We need a bright surround for the single key on top of a robot vacuum cleaner, 50,000 a year. Take the upper face of the top disc as zero. The surround sits in a hole with round ends, 31.2 x 20.7 mm, that runs 5 mm down through disc and shell, and it is fixed to the disc. The key's body is 25.5 x 15 mm, also with round ends, and its face stands at +1.4. Its flange, 28.9 x 18.4 mm, has its upper face at −5 and would pass through the hole, so your part must keep the key in. The key rests on a switch and moves 0.3 mm down. Nothing may hold it down at rest. Expect fingers, dust and a wipe with a damp cloth.

The part has to cover the hole's edge, guide the key and catch its flange. I mould it in ABS, which takes chrome plating well, and plate it 20 µm thick.

An oval rim of 35 x 24.5 mm laps the disc by 1.9 mm all round, which gives the adhesive its land. It is 1.8 mm high, just above the key's face, and its outer edge is rounded by 1.5 mm. Below it a plug of 31 x 20.5 mm enters the hole with 0.1 mm a side, enough for the plating.

The opening is 26 x 15.5 mm, 0.25 mm clear of the key. The plug's foot reaches about 1.4 mm over the key's flange. It ends at −4.7, so 0.3 mm of play remains and the bezel can't press the switch. The gate lies on that foot, out of sight. A trimmed gate can leave a scar 0.3 to 0.5 mm high, which on a flat foot would use up the play and could hold the key down. So a notch 3 mm long and 0.5 mm deep runs right across the foot at the gate, in the middle of one long side, and even the highest scar stays 0.3 mm clear of the flange.

CAD program (CadQuery, mm):

```python
"""Bezel."""

import cadquery as cq

DRAFT, TALL_DRAFT = 1, 0.6  # degrees; walls up to 3 high have none
HEIGHT = 76
CEILING = 71
BEZEL = (35, 24.5)
KEY = (25.5, 15)
KEY_PLAY = 0.3
GATE_AT, GATE_NOTCH = (9, 0), (3, 0.5)  # on the foot; the notch's length and depth keep the gate's scar off the key

FOOT = CEILING + KEY_PLAY - HEIGHT

bezel = cq.Workplane("XY").slot2D(*BEZEL, 90).extrude(1.8).faces(">Z").edges().fillet(1.5)

foot = cq.Workplane("XY").slot2D(BEZEL[0] - 4, BEZEL[1] - 4, 90).extrude(FOOT, taper=DRAFT)
recess = cq.Workplane("XY", origin=(0, 0, 1.2)).slot2D(BEZEL[0] - 6, BEZEL[1] - 6, 90).extrude(0.6)
key = (
    cq.Workplane("XY", origin=(0, 0, 1.2))
    .slot2D(KEY[0] + 0.5, KEY[1] + 0.5, 90)
    .extrude(CEILING - HEIGHT - 1.2, taper=-TALL_DRAFT)
)
gate = (
    cq.Workplane("XY", origin=(*GATE_AT, CEILING - HEIGHT))
    .slot2D(6, GATE_NOTCH[0])
    .extrude(KEY_PLAY + GATE_NOTCH[1])  # right across the foot
)

result = bezel.union(foot).cut(recess).cut(key).cut(gate)
```
